A wind vane turns on top of a model sailboat's mast, and a magnetic sensor below it reads its angle. Design the body that carries the vane's bearings and covers the sensor. Heights are above the mast's top end.

- The masthead is a cup, 26 mm outside, with a 22.2 mm bore and its rim at 12 mm. The sensor's board lies in it, its top face at 6.6 mm; the body also keeps the board down.
- The vane's shaft runs in two ball bearings of 3 × 7 × 3 mm, with a 5.5 mm spacer between their outer rings.
- On the shaft's lower end sit a 6 mm magnet and its carrier, from 9.5 to 13 mm; above that the carrier is 4.4 mm thick, up to 22 mm.
- The vane's hub has a skirt of 12.2 mm bore, which hangs down to 30.5 mm and sheds rain.
- The shaft must turn with almost no drag, in rain and sun.

Low drag needs the two bearings exactly in line, so both sit in one 7 mm bore, cut in one chucking with the neck. That decides for turning, from aluminium bar, which is light at the masthead and is anodised against the weather.

The bore is 12 mm deep: two bearings and the spacer take 11.5. It ends on a shoulder at 22 mm, with a 6 mm hole through it that clears the 4.4 mm carrier. Below, the body opens to 19.6 mm, which gives magnet and sensor their room. The roof of that room is at 14 mm, 1 mm above the carrier's wide part.

A 22 mm spigot enters the cup by 5.3 mm and stops 0.1 mm above the board, which therefore can't lift. The 26 mm shoulder rests on the cup's rim and slopes up to the neck, so rain runs off. The neck is 11 mm thick, which leaves the vane's skirt 0.6 mm all round.

The model, in OpenSCAD:

```openscad
// Vane housing.

$fn = 96;

CUP_D = 26;
CUP_BORE = 22.2;
CUP_H = 12;
HOUSING_FOOT = 6.7;
HOUSING_ROOF = 17;
HOUSING_TOP = 34;
HOUSING_NECK = 11;
BEARING_Z = 22;
BEARING_D = 7;
VANE_HOUSING = [
    [CUP_BORE / 2 - 1.3, HOUSING_FOOT],
    [CUP_BORE / 2 - 0.4, HOUSING_FOOT],
    [CUP_BORE / 2 - 0.1, HOUSING_FOOT + 0.3],
    [CUP_BORE / 2 - 0.1, CUP_H],
    [CUP_D / 2, CUP_H],
    [CUP_D / 2, HOUSING_ROOF - 2],
    [HOUSING_NECK / 2, HOUSING_ROOF + 1],
    [HOUSING_NECK / 2, HOUSING_TOP],
    [BEARING_D / 2 + 0.3, HOUSING_TOP],
    [BEARING_D / 2, HOUSING_TOP - 0.3],
    [BEARING_D / 2, BEARING_Z],
    [3, BEARING_Z],
    [3, HOUSING_ROOF - 3],
    [CUP_BORE / 2 - 1.3, HOUSING_ROOF - 3]
];

rotate_extrude()
    polygon(VANE_HOUSING);
```
